Gloved and often wet hands hold hedge shears by this soft surface, with 150 N on each grip. Distances run back from the handle tube's front mouth. A hard nylon core, 40 x 30 mm and a flat oval, runs from 95 mm to 264 mm, where it ends on a plane slanted by 20 degrees against a separate end piece. Ahead of the core the bare tube is 34 x 24 mm. The lock housing's rear end, slanted by 14 degrees, lies 67.5 mm back on the axis, and fingers need about 10 mm free behind it. The surface must cover the core's front edge, stay put when twisted and be no thicker in the hand than 46 x 36 mm. Sun and sap reach it. Quantity: 200,000 a year.

A thermoplastic elastomer, of a grade that bonds to nylon, is moulded straight over the core as a second shot, so nothing has to be slid on or can creep. It is 1.5 mm thick over the core, which makes the grip 43 x 33 mm.

At the front the skin runs on past the core and lies on the tube itself, which hides the core's edge. The nose drops 2.5 mm over 9 mm, so the forefinger meets a slope, and the step down to the tube is only 2 mm. Its front is cut at 14 degrees, parallel to the housing, and leaves about 13 mm between them.

Six slanted grooves round the inner edge, which faces the other handle, and a 1.2 mm panel line over both flat sides give the hand hold. They are 0.8 mm deep, which leaves about 0.7 mm of skin beneath. All of them open straight up or down, so the mould's two halves form them without slides. The rear follows the 20 degree joint.

The model, in CadQuery:

```python
"""Grip skin. x = 0 lies 7 mm behind the handle tube's front mouth; +x points forward, and +y outward, away from the other handle."""

from math import cos, radians, sin
import cadquery as cq

tube_w = 30
tube_h = 20
outer = 2
slant = 14  # of the housing's rear end and the grip's front
grip, grip_front, nose_l, nose_drop, seam_x, seam_slant = 6.5, -74, 9, 2.5, -257, 20
skin_t = 1.5
core_x = -88
panel_line, line_w = [(-235, -23), (-227.5, -5), (-140, -5), (-134.5, 10.5), (-115, 10.5), (-107, -5), (-102, -23)], 1.2
tread_x, tread_y, tread_pitch, groove_depth = -167.5, -12, 16.5, 0.8
tread_corners = [(0, 0), (9, -11), (15.5, -11), (1.5, 0)]
past = 10  # how far a body runs on before it is cut aslant


def oval_bar(x0, x1, off):
    """An oval bar from x0 back to x1, at a stand-off from a 30 x 20 mm oval; the bare tube stands 2 mm off it."""
    return (
        cq.Workplane("YZ", origin=(x1, 0, 0))
        .slot2D(tube_w + 2 * off, tube_h + 2 * off)
        .extrude(x0 - x1)
    )


def slanted(x, angle):
    """An upright plane across the handle that faces forward, turned outward by angle."""
    return cq.Workplane(
        cq.Plane(origin=(x, 0, 0), xDir=(0, 0, 1), normal=(cos(radians(angle)), sin(radians(angle)), 0))
    )


def core_body():
    return oval_bar(core_x, seam_x - past, grip - skin_t)


def skin_bore():
    return oval_bar(grip_front + past, core_x, outer)


# the panel line is closed below the grip, where it cuts nothing
line = cq.Wire.makePolygon([cq.Vector(x, y, 0) for x, y in panel_line]).fillet(2)
panel = cq.Wire.assembleEdges([*line.Edges(), cq.Edge.makeLine(line.endPoint(), line.startPoint())])
grooves = (
    cq.Workplane("XY")
    .newObject([*panel.offset2D(line_w / 2), *panel.offset2D(-line_w / 2)])
    .toPending()
    .extrude(tube_h, both=True)
)
treads = cq.Workplane("XY")
for way in (-1, 1):
    for k in range(3):
        x0 = tread_x + way * (k + 0.5) * tread_pitch
        treads = treads.polyline([(x0 + way * x, tread_y + y) for x, y in tread_corners]).close()
grooves = grooves.union(treads.extrude(tube_h, both=True))
grooves = grooves.cut(oval_bar(grip_front, seam_x, grip - groove_depth))

skin = oval_bar(grip_front + past, seam_x - past, grip)
skin = skin.copyWorkplane(slanted(grip_front, -slant)).split(keepBottom=True)

# the chamfer runs on round the whole front from one edge;
# its first length lies on the first of the edge's two faces
nose = skin.faces(">X").edges(">Y")
first_face = list(nose.val().ancestors(skin.val(), "Face"))[0]
if first_face.geomType() == "PLANE":
    skin = nose.chamfer(nose_drop, nose_l)
else:
    skin = nose.chamfer(nose_l, nose_drop)

skin = skin.copyWorkplane(slanted(seam_x, seam_slant)).split(keepTop=True)
skin = skin.cut(grooves).cut(skin_bore()).cut(core_body())

result = skin
```
